Design the upright that carries a two-armed bench robot. Heights are from the bench, x and y from the upright's centre, y to the rear.

It stands on a 250 mm square foot whose top is at 20, and carries a 200 × 150 mm flange whose underside is at 417. Two cover sheets rest on its front and rear faces at y = ±70, with M4 screws at x = ±49, heights 80 and 331. Their side walls leave x = ±76.5.

In the rear face on the centre line sit three M20 × 1.5 sockets at 130, 180 and 230, and two M22 × 1.5 switches at 300 and 355, which reach 36 mm inside. Their cables rise through the upright. The socket at 130 brings the supply, and its metal shell earths the robot through the upright.

Load: 70 kg, and a tilting moment of 240 Nm from both arms. A hand 0.9 m out may sag 0.2 mm because of it. Dry workshop; 150 a year.

The covers fix the depth at 140 mm and allow 153 mm of width, so a stock 140 mm square tube fits and leaves the inside open for switches and cables. I take S235 with a 6 mm wall, sawn to 397 mm and welded all round to foot and flange.

Its second moment is about 9.2 × 10⁶ mm⁴. Under 240 Nm it leans 240,000 × 397 / (206,000 × 9.2 × 10⁶) = 0.05 mrad, which is just under 0.05 mm at the hand. The bending stress is about 2 MPa, so the holes in the rear wall do no harm.

A thinner wall would still be stiff enough. The 6 mm serves the threads: M20 and M22 × 1.5 get four turns each, so sockets and switches screw straight into the tube without nuts inside. The M4 cover holes are tapped too. All holes are drilled in a jig, and the column is coated after welding, with every thread plugged: coating would jam the screws and cut the supply socket's shell off from the steel that it earths.

The model, in FreeCAD:

```python
"""Column."""

import FreeCAD as App
import Part
from FreeCAD import Vector

FOOT_T = 20
COLUMN, COLUMN_WALL, COLUMN_R, COLUMN_TOP = 140, 6, 12, 417
COVER_SCREWS = [(x, z) for x in (-49, 49) for z in (80, 331)]
SOCKET_Z = {"Supply socket": 130, "Safety socket": 180, "Tool outlet": 230}
RELEASE_Z = {"Joint selector": 300, "Release button": 355}
BUTTON_THREAD = (22, 1.5)


def rounded_column(size, radius):
    """A square column with rounded upright edges, from the foot to the top."""
    height = COLUMN_TOP - FOOT_T
    box = Part.makeBox(size, size, height, Vector(-size / 2, -size / 2, FOOT_T))
    upright = [e for e in box.Edges if abs(e.BoundBox.ZLength - height) < 0.01]
    return box.makeFillet(radius, upright)


def tapped(at, along, m, depth):
    return Part.makeCylinder(m / 2, depth, Vector(*at), Vector(*along))


def column_holes():
    through = COLUMN_WALL + 2
    return [*(tapped((x, s * COLUMN / 2, z), (0, -s, 0), 4, through) for s in (1, -1) for x, z in COVER_SCREWS),
            *(tapped((0, COLUMN / 2, z), (0, -1, 0), 20, through + 1) for z in SOCKET_Z.values()),
            *(tapped((0, COLUMN / 2, z), (0, -1, 0), BUTTON_THREAD[0], through + 1) for z in RELEASE_Z.values())]


column = rounded_column(COLUMN, COLUMN_R)
column = column.cut(rounded_column(COLUMN - 2 * COLUMN_WALL, COLUMN_R - COLUMN_WALL))
column = column.cut(column_holes())

result = column
Part.show(result)
```
